This closes the removable dirty water box at a robot's tail. Datum: floor under the body's middle, x forward, y left.

- The box's rim is at z 64: front x -128.45, sides y ±73.45, walls 2.55 mm. Behind, the wall has an inner radius of 172.5, and a raised lip on it has an inner radius of 173. A notch for a valve runs in from the front to x -140.95, y ±6.95.
- The frame above is at z 66.5, and the box slides out under it.
- A latch tongue moves up and down through the cover: x -161.5 to -157.5, y ±6. The latch stands in a dry shaft of the box, behind x -157.3 and within y ±15.7, whose 2 mm walls reach up to the rim and keep the water out. Its finger plate, y ±15.2, needs to be reached behind x -163.
- Drain plug at (-143, -55): stem top z 28.8, may lift 4 mm and no more. A spring of 6 mm outside and 0.6 mm wire stands on it, up to the cover, and pushes 3.3 to 4.6 N.
- Rinsing hole of 14 mm at (-143.5, 61.5), for a rubber plug with a 16.6 x 1 mm flange.

It must stay watertight for life. 300,000 a year.

Only 2.5 mm are free between rim and frame, so the cover is a plate of 2.2 mm that passes under with 0.3 mm to spare. I mould it in PC-ABS and weld it to the box, because a screwed joint would need a seal and heads that this gap cannot hold.

The weld is narrowest behind, where the box's lip limits the plate. Inside a lip of 2 mm the plate could reach only radius 172.9, and the wall begins at 172.5: they would meet over only 0.4 mm, the ribs' play could take half of that, and the weld would be too narrow to stay watertight. So I ask the box's designer to thin the lip on its inside from 2 to 1.2 mm, without which this cover doesn't go in. The plate's radius is 173.7, which gives 1.2 mm, and still 1 mm after the play.

A flat underside would give ultrasonic welding nothing to melt first, so a pointed ridge, 0.4 mm high and 0.5 mm wide, runs along the whole joint. The cover is welded down until the plate lies on the rim, as it would otherwise lose its 0.3 mm under the frame.

Short ribs, 1.5 mm deep, drop inside the box's walls and place the cover for welding. The latch's tongue has 0.2 mm all round, and the plate is cut away over the finger plate. Both openings lie over the dry shaft, so the weld must run along its walls too.

One long pin does two jobs at the drain. It is 4.4 mm thick at its root, so it fits inside the spring's 4.8 mm and keeps it straight. It ends at z 32.8, exactly 4 mm above the plug's stem, and so stops the plug.

The rinsing hole has a thickened rim and a step 1.1 mm deep, in which the plug's flange lies flush. No slide is needed.

The model, in FreeCAD:

```python
"""Box cover."""

import FreeCAD as App
import Part
from FreeCAD import Vector
from math import radians, tan

DRAFT = 0.6
SLOPE = tan(radians(DRAFT))
SMALL_CORNER = 1
R = 175.5
FLOOR = 21
REAR_HALF = 74
BOX_T = 3
BOX_FRONT = -128
BOX_TOP = 64
BOX_LID = 66.2
LATCH_HALF = 15.5
LATCH_BACK = -161.5
DRAIN_AT = (-143, -55)
RECESS_X = -140.5
RINSE_AT = (-143.5, 61.5)
RINSE_D = 14
DRAIN_TOP = 23.8
DRAIN_TRAVEL = 4

UP = Vector(0, 0, 1)


def skin(z):
    """The body's radius at a height."""
    return R - (z - FLOOR) * SLOPE


def disc(d, centre, start, end):
    """A cylinder between two heights."""
    return Part.makeCylinder(d / 2, abs(end - start), Vector(*centre, min(start, end)))


def block(x0, x1, y0, y1, start, end, grow=0):
    """A box between its sides, grown all round in x and y."""
    corner = Vector(min(x0, x1) - grow, min(y0, y1) - grow, min(start, end))
    return Part.makeBox(abs(x1 - x0) + 2 * grow, abs(y1 - y0) + 2 * grow, abs(end - start), corner)


LATCH_TONGUE = (LATCH_BACK, LATCH_BACK + 4, -6, 6)


def box_outline(grow=0):
    """The box's outline, as thick as the cover."""
    x0 = RECESS_X + grow
    recess = block(x0, 0, -6.5 + grow, 6.5 - grow, BOX_TOP, BOX_LID)
    middle = (BOX_TOP + BOX_LID) / 2
    corners = [e for e in recess.Edges
               if abs(e.CenterOfMass.x - x0) < 0.01 and abs(e.CenterOfMass.z - middle) < 0.01]
    recess = recess.makeFillet(SMALL_CORNER - grow, corners)
    side = REAR_HALF - 0.1 + grow
    outline = disc(2 * (R + grow), (0, 0), BOX_TOP, BOX_LID).common(
        block(-2 * R, BOX_FRONT + grow, -side, side, BOX_TOP, BOX_LID))
    return outline.cut(recess)


def ridge_section(at, start, axis):
    """The weld ridge's section: it points down from the plate."""
    w, h = 0.5, 0.4
    points = [(at - w / 2, BOX_TOP), (at, BOX_TOP - h), (at + w / 2, BOX_TOP)]
    if axis == "Y":
        points = [Vector(x, start, z) for x, z in points]
    else:
        points = [Vector(start, y, z) for y, z in points]
    return Part.Face(Part.makePolygon(points + points[:1]))


def weld_ridge():
    """A closed ridge that melts on to the box's rim and the walls of its dry shaft."""
    front, notch, shaft, back = BOX_FRONT - 1.3, RECESS_X - 1.3, LATCH_TONGUE[1] + 1.1, skin(BOX_TOP) - 1.95
    side_y, notch_y, shaft_y = REAR_HALF - 1.4, 6.5 + 1.3, LATCH_HALF + 1.1
    back_x = lambda y: -((back**2 - y**2) ** 0.5)
    across = [(notch, -notch_y, notch_y), (shaft, -shaft_y, shaft_y), (front, notch_y, side_y), (front, -side_y, -notch_y)]
    along = [(s * y, x0, x1) for s in (1, -1) for y, x0, x1 in ((side_y, back_x(side_y), front), (notch_y, notch, front), (shaft_y, back_x(shaft_y), shaft))]
    ridges = []
    for axis, way, runs in (("Y", Vector(0, 1, 0), across), ("X", Vector(1, 0, 0), along)):
        for at, start, end in runs:
            section = ridge_section(at, start - 0.2, axis)
            ridges.append(section.extrude(way * (end - start + 0.4)))  # the runs cross at the corners
    for angle in (155.1, 185.4):  # behind, from each side to the shaft
        section = ridge_section(back, 0, "Y").rotated(Vector(), UP, angle)
        ridges.append(section.revolve(Vector(), UP, 19.5))
    return ridges


plate = box_outline(-0.5).common(disc(2 * (skin(BOX_TOP) - 1.35), (0, 0), BOX_TOP, BOX_LID))  # inside the box's lip of 1.2
plate = plate.cut(block(*LATCH_TONGUE, BOX_TOP, BOX_LID, 0.2))
plate = plate.cut(block(-R, LATCH_BACK - 1.6, -LATCH_HALF, LATCH_HALF, BOX_TOP, BOX_LID))

ribs = []
for s in (1, -1):
    ribs.append(block(BOX_FRONT - BOX_T - 1.4, BOX_FRONT - BOX_T - 0.2, s * 12, s * 45, BOX_TOP, BOX_TOP - 1.5))
    ribs.append(block(-155, BOX_FRONT - 5.4, s * (REAR_HALF - BOX_T - 1.5), s * (REAR_HALF - BOX_T - 0.3), BOX_TOP, BOX_TOP - 1.5))
rinse_boss = disc(RINSE_D + 2.6, RINSE_AT, BOX_TOP, BOX_TOP - 1.5)

cover = plate.multiFuse(ribs + [rinse_boss]).removeSplitter()
cover = cover.cut(disc(RINSE_D, RINSE_AT, BOX_TOP - 1.5, BOX_LID - 1.1))
cover = cover.cut(disc(RINSE_D + 2.4, RINSE_AT, BOX_LID, BOX_LID - 1.1))

# guides the drain spring, and stops the plug
pin_length = BOX_TOP - (DRAIN_TOP + 5 + DRAIN_TRAVEL)
drain_pin = Part.makeCone(4.4 / 2, 4.4 / 2 - pin_length * SLOPE, pin_length, Vector(*DRAIN_AT, BOX_TOP), -UP)

cover = cover.multiFuse([drain_pin] + weld_ridge()).removeSplitter()

result = cover
Part.show(result)
```
